This piece closes the underside of a model submarine's bow and comes off to give access to trim weights and a linkage. x runs forward from the boat's aft end, z up from the keel's sole.

The opening runs from x 631 to 777, up to z 42. The keel behind it is 42 mm wide at z 0 and 68 at z 42; ours must carry on from there and rise to z 20.5, 22 mm wide, at x 777. Aft of x 631 there is a 2 mm gap under the hull, back to x 600, and above it steel bars tapped M2.5 at x 612, y ±10.5. At x 771.5 the bow has an M3 thread, facing down from z 42.

Inside, leave room for 16 mm weights at y ±10.5, z 14, up to x 661, and for foam slices from x 677 to 753, which reach down to the floor. Set down bow first, the boat puts 47 N on it. Fresh water, 25 a year.

A hollow, tapering trough at 25 a year is a print, here in black PETG, standing on its front face. The wall is 3 mm. At x 661 the sole has risen to 2.6 mm, so the floor inside lies at 5.6 and just clears the weights, whose lowest point is at 6. The flanks lean out by 17 degrees aft and 40 at the front, and pass the 47 N to the bow's edge at z 42.

Aft, a 2 mm tongue fills the gap under the hull. Two countersunk M2.5 screws draw it up against the hull, flush with the sole. In front, an 11 mm square post stands under the bow's thread. The screw's head is sunk to z 31.5, so a 16 mm screw reaches the thread and nothing shows below the chin. The ends are 0.25 mm short, so that the piece drops out without jamming.

The part in FreeCAD (millimetres):

```python
"""Forward keel."""

import math
import FreeCAD as App
import Part
from FreeCAD import Vector

WALL = 3
BOW_JOINT = 600
CHIN = 777
CHINE = 42  # height at which the keel meets the hull
KEEL_SECTION = (0, 21, 34)
KEEL_END, TONGUE = 631, 2
KEEL_PLAY = 0.25
TONGUE_SCREW_X = 612
BRIDGE_L = 11
KEEL_SCREW_Z = 31.5
KEEL_SCREW_X = CHIN - BRIDGE_L / 2
FORE_KEEL = [(KEEL_END, *KEEL_SECTION), (645, 0, 20.5, 34), (745, 16, 14, 31.5), (CHIN, 20.5, 11, 29)]
STRAP_HOLE = 2.9
STRAP_SINK = 5.7
BAR_Y = 10.5
M3_LOOSE = 3.4
M3_SINK = 6.8


def turned(profile):
    """A solid of revolution about z, from its corners (diameter, z)."""
    points = [Vector(d / 2, 0, z) for d, z in profile]
    face = Part.Face(Part.makePolygon(points + points[:1]))
    return face.revolve(Vector(0, 0, 0), Vector(0, 0, 1), 360)


def bore(at, d, depth, sink=0):
    """What a drill takes from a point on upwards, with a 90 degree countersink."""
    mouth = [(0, -2), (sink, -2), (sink, 0), (d, (sink - d) / 2)] if sink else [(0, 0), (d, 0)]
    return turned([*mouth, (d, depth), (0, depth)]).translated(Vector(*at))


def between(a, b, x):
    return tuple(u + (v - u) * (x - a[0]) / (b[0] - a[0]) for u, v in zip(a, b))


def keel_wire(row, inset=0, top=CHINE + 8):
    """The keel's section, with its flanks carried on up into the hull."""
    x, sole, low, high = row
    flare = (high - low) / (CHINE - sole)
    side = [(low + flare * (z - sole) - inset * math.hypot(1, flare), z) for z in (sole + inset, top)]
    points = [Vector(x, y, z) for y, z in [*side, *[(-y, z) for y, z in side[::-1]]]]
    return Part.makePolygon(points + points[:1])


def keel_loft(rows, inset=0, top=CHINE + 8):
    return Part.makeLoft([keel_wire(row, inset, top) for row in rows], True, True)


def levelled(solid):
    """The solid with its horizontal faces as true planes, which removeSplitter can merge."""
    faces = []
    for face in solid.Faces:
        if face.BoundBox.ZLength < 0.01:
            points = [v.Point for v in face.OuterWire.OrderedVertexes]
            face = Part.Face(Part.makePolygon(points + points[:1]))
        faces.append(face)
    skin = Part.makeCompound(faces)
    skin.sewShape()
    return Part.makeSolid(skin)


def slab(x0, x1, z0=-10, z1=250):
    return Part.makeBox(x1 - x0, 300, z1 - z0, Vector(x0, -150, z0))


room = [
    between(FORE_KEEL[0], FORE_KEEL[1], KEEL_END - 1),
    *FORE_KEEL[1:3],
    between(FORE_KEEL[2], FORE_KEEL[3], CHIN - WALL),
]
keel = levelled(keel_loft(FORE_KEEL, top=CHINE))
tongue = Part.Face(keel_wire((BOW_JOINT, *KEEL_SECTION), top=TONGUE))
keel = keel.fuse(tongue.extrude(Vector(KEEL_END - BOW_JOINT, 0, 0)))
keel = keel.cut(keel_loft(room, WALL))

bridge_h = CHINE - FORE_KEEL[-1][1] - 1
keel = keel.fuse(
    Part.makeBox(BRIDGE_L, BRIDGE_L, bridge_h, Vector(KEEL_SCREW_X - BRIDGE_L / 2, -BRIDGE_L / 2, CHINE - bridge_h))
)
keel = keel.common(slab(BOW_JOINT + KEEL_PLAY, CHIN - KEEL_PLAY))
keel = keel.cut(slab(KEEL_END - 1, KEEL_END + KEEL_PLAY, TONGUE))
keel = keel.cut(bore((KEEL_SCREW_X, 0, 0), M3_SINK, KEEL_SCREW_Z))
keel = keel.cut(bore((KEEL_SCREW_X, 0, KEEL_SCREW_Z), M3_LOOSE, CHINE, sink=M3_SINK))
for side in (-1, 1):
    keel = keel.cut(bore((TONGUE_SCREW_X, side * BAR_Y, 0), STRAP_HOLE, TONGUE, sink=STRAP_SINK))

result = keel.removeSplitter()
Part.show(result)
```
